- Closes the underside of a small gripper over a swinging lever, and gives the gripped choke's top a level face to lie against.
- Datum: the body's flat underside, at the pivot's axis; x across, y along the jaws' travel, depths downward in mm.
- Body: underside 30 x 22; M2 threads at (±7.2, ±9). Two open pockets, x from 6.5 to 14.5 each side, y to ±7.5, corner radius 2.75.
- Pivot stub: 2.95 dia., 2.0 long.
- Lever: 1 thick, starting 0.15 down; it sweeps x ±13.0, y ±5.0 and needs grease.
- Two drive pins, 3 dia., come down through the pockets into the lever at x = ±11.5 and travel y ±2.25; the pockets must stay free for them out to x = ±13.0.
- Jaw fingers, 10 wide, come to y = ±10.5 from a depth of 2.2 down to 9.5. They must overlap the choke's sides by about 6.
- Chokes are 23 to 27 wide.
- Crash load: 100 N upward through the choke.
- 200 a year.

One milled piece of 6061-T6 does both jobs. A well 26.8 x 11 mm and 1.3 deep holds the lever with 0.15 mm of space above and below and keeps its grease in.

Below the well a raised face, 20 x 9 mm, stands 3.1 mm under the body. The fingertips then reach 6.4 mm down the choke's sides. The face ends well short of the closing fingers.

The floor behind it is 1.8 mm thick. For 100 N across the 11 mm span, a strip 10 mm wide less the 3.3 mm pivot hole sees 275 / 3.6 = 76 MPa. The hole is needed because the stub is longer than the well is deep. Run right through the raised face, it would let grease creep past the stub, with 0.175 mm all round, onto the choke. So it is a blind one, flat-bottomed and 2.3 mm deep from the joint face: that clears the stub's end by 0.3 mm and leaves 0.8 mm of metal under it, which the sum above doesn't count.

Two lugs, 1 mm high, drop into the body's pockets with 0.1 mm of play and place the cover. Four clearance holes take M2 screws in its 1 mm rim. The outside is milled first, then the joint face, lugs, well and pivot hole in soft jaws; anodising follows.

The part in build123d (millimetres):

```python
"""Rocker cover. Its origin is on the face that lies under the body."""

from build123d import *

LEAD = 0.3  # chamfer on the lugs and on the well's outer lower edge
BREAK = 0.15  # broken edge of the push face
M2_CLEAR = 2.2
POCKET_OUT = 14.5
POCKET_L = 15
POCKET_R = 2.75
COVER_SCREW_X = 7.2
COVER_SCREW_Y = 9
ROCKER_T = 1
ROCKER_GAP = 0.15
COVER_W, COVER_L, COVER_T, COVER_CORNER = 30, 21.6, 1, 2.5
WELL_W, WELL_L, WELL_R = 26.8, 11, 1.75  # the rocker swings in this, greased
LUG_H, LUG_PLAY = 1, 0.1  # two lugs locate the cover in the body's pockets
PIVOT_CLEAR, PIVOT_DEPTH = 3.3, 2.3  # blind, to keep grease off the part; the depth clears the pivot's end by 0.3
PUSH_W, PUSH_L, PUSH_H, PUSH_R = 20, 9, 0.8, 2  # the part's top lies against this face, which keeps it level and presses it home
WELL_DEPTH = ROCKER_T + 2 * ROCKER_GAP
COVER_H = WELL_DEPTH + COVER_T + PUSH_H
COVER_SCREWS = [(i * COVER_SCREW_X, k * COVER_SCREW_Y) for i, k in ((1, 1), (-1, 1), (-1, -1), (1, -1))]
FROM_BASE = (Align.CENTER, Align.CENTER, Align.MIN)


def both_sides(half):
    """A closed outline from its right half."""
    return half + [(-x, y) for x, y in reversed(half)]


COVER_OUTLINE = both_sides([(COVER_W / 2 - COVER_CORNER, -COVER_L / 2), (COVER_W / 2, COVER_CORNER - COVER_L / 2),
                            (COVER_W / 2, COVER_L / 2 - COVER_CORNER), (COVER_W / 2 - COVER_CORNER, COVER_L / 2)])

with BuildPart() as cover:
    with BuildSketch():
        Polygon(*COVER_OUTLINE, align=None)
    extrude(amount=-COVER_T)
    with BuildSketch():
        RectangleRounded(WELL_W + 2 * COVER_T, WELL_L + 2 * COVER_T, WELL_R + COVER_T)
    extrude(amount=-WELL_DEPTH - COVER_T)
    chamfer(cover.edges().group_by(Axis.Z)[0], LEAD)
    with BuildSketch():
        RectangleRounded(PUSH_W, PUSH_L, PUSH_R)
    extrude(amount=-COVER_H)
    chamfer(cover.edges().group_by(Axis.Z)[0], BREAK)
    with BuildSketch():
        RectangleRounded(2 * POCKET_OUT - LUG_PLAY, POCKET_L - LUG_PLAY, POCKET_R - LUG_PLAY / 2)
    extrude(amount=LUG_H)
    chamfer(cover.edges().group_by(Axis.Z)[-1], LEAD)
    Box(WELL_W, COVER_L, LUG_H, align=FROM_BASE, mode=Mode.SUBTRACT)
    with BuildSketch():
        RectangleRounded(WELL_W, WELL_L, WELL_R)
    extrude(amount=-WELL_DEPTH, mode=Mode.SUBTRACT)
    Hole(PIVOT_CLEAR / 2, PIVOT_DEPTH)
    with Locations(*COVER_SCREWS):
        Hole(M2_CLEAR / 2)

result = cover.part
```
